Design the sleeve that holds the bristles of a roller brush. Three brushes carry and drive a 1 kg cleaning robot on a grate at 120 °C, and we make 50,000 robots a year, so 150,000 sleeves.

Along the axis, z = 0 is the brush's inner face.
- A nylon core is welded in from the inner end. Its 28 mm flange ends at z 4; behind it a band 20.4 mm across and 1.5 mm long melts into the sleeve's bore as the weld. From there the core is 20 mm across, narrows 0.5° a side and ends at z 62.6.
- A sprung release button must be kept in at the free end, z 69: 14.6 mm across, with an 18.6 mm flange whose outer face is at z 67.5.
- Bristles come as tufts, 2.6 mm thick, folded round a wire anchor and driven into blind holes at least two diameters deep. Each has ten ends of 0.7 mm nylon, 700 MPa when hot. Their tips turn at a 26.9 mm radius.

The brush must run evenly and not fold its bristles under a third of the robot's weight. It may strike a wall with 50 N.

Bristle stiffness sets the diameter. With 28 mm outside, 12.9 mm of bristle is free, and a nylon tuft folds at 10 x π² x 700 x 0.0118 / 25.8² = 1.2 N. Three such tufts on bars are needed to bear a brush's 3.3 N.

The sleeve is moulded in PA6-GF30, to match the core it is welded to. Once the core is in, both are drilled together. The holes are 2.6 mm across and 5.2 mm deep; the wall is only 4 to 4.5 mm, so each hole ends in the core, and the tuft keys the two together.

Fifty tufts stand in five helical rows of ten, 6 mm apart along the axis. Each step turns 14.4°, so 25 lines round the sleeve hold two tufts each, and the brush runs without a thump.

Two nylon tufts bear only 2.4 N, though, 0.9 N too little: with them, the lowest line folds until the brush has sunk 0.8 mm and the lines beside it touch. The two also stand 30 mm apart along the axis, so one often misses the bars, and the other must bear the 3.3 N alone. So the tufts' designer is asked to change the nylon for PEEK, which keeps about 3000 MPa at 120 °C. Ten ends of 0.7 mm then fold at 10 x π² x 3000 x 0.0118 / 25.8² = 5.2 N, and the holes stay as they are. Where both tufts miss the bars, the brush drops 0.8 mm onto the next lines.

At the free end a lip narrows the bore to 17.2 mm. The button passes through it, and its 18.6 mm flange doesn't.

The part in OpenSCAD (millimetres):

```openscad
// Hub. Hub and core are welded first, and then drilled as one. Each tuft's anchor lies deep in the hub's wall, and its fold in the core, which it keys.

$fn = 96;

HUB_D = 28;
HUB_L = 69;
HUB_MOUTH_D = 17.2;
HUB_BORE = 20.1;
HUB_LIP = 1.5;
BORE_DRAFT = 0.5;
TUFT_ROWS = 5;
TUFTS_IN_ROW = 10;
TUFT_FIRST = 60;
TUFT_PITCH = 6;
TUFT_STEPS = 25;
TUFT_D = 2.6;
TUFT_DEPTH = 2 * TUFT_D;
CORE_FLANGE = 4;

function hub_bore_r(z) = HUB_BORE / 2 - (z - CORE_FLANGE) * tan(BORE_DRAFT);

// Helical rows, from the free end inward. The innermost holes lie clear of the core's flange.
module at_tufts() {
    for (row = [0 : TUFT_ROWS - 1], k = [0 : TUFTS_IN_ROW - 1])
        rotate([0, 0, (row * TUFT_STEPS / TUFT_ROWS - k) * 360 / TUFT_STEPS])
            translate([HUB_D / 2 - TUFT_DEPTH, 0, TUFT_FIRST - k * TUFT_PITCH])
                rotate([0, 90, 0])
                    children();
}

module tuft_hole() {
    rotate_extrude($fn = 32)
        polygon([
            [0, -TUFT_D / 2 * tan(31)],
            [TUFT_D / 2, 0],
            [TUFT_D / 2, TUFT_DEPTH + 1],
            [0, TUFT_DEPTH + 1]
        ]);
}

module hub_blank() {
    lip = HUB_L - HUB_LIP;
    rotate_extrude()
        polygon([
            [HUB_BORE / 2 + 0.3, CORE_FLANGE],
            [HUB_D / 2, CORE_FLANGE],
            [HUB_D / 2, HUB_L - 0.4],
            [HUB_D / 2 - 0.4, HUB_L],
            [HUB_MOUTH_D / 2 - 0.05, HUB_L],
            [HUB_MOUTH_D / 2, lip],
            [hub_bore_r(lip), lip],
            [hub_bore_r(CORE_FLANGE + 0.3), CORE_FLANGE + 0.3]
        ]);
}

difference() {
    hub_blank();
    at_tufts() tuft_hole();
}
```
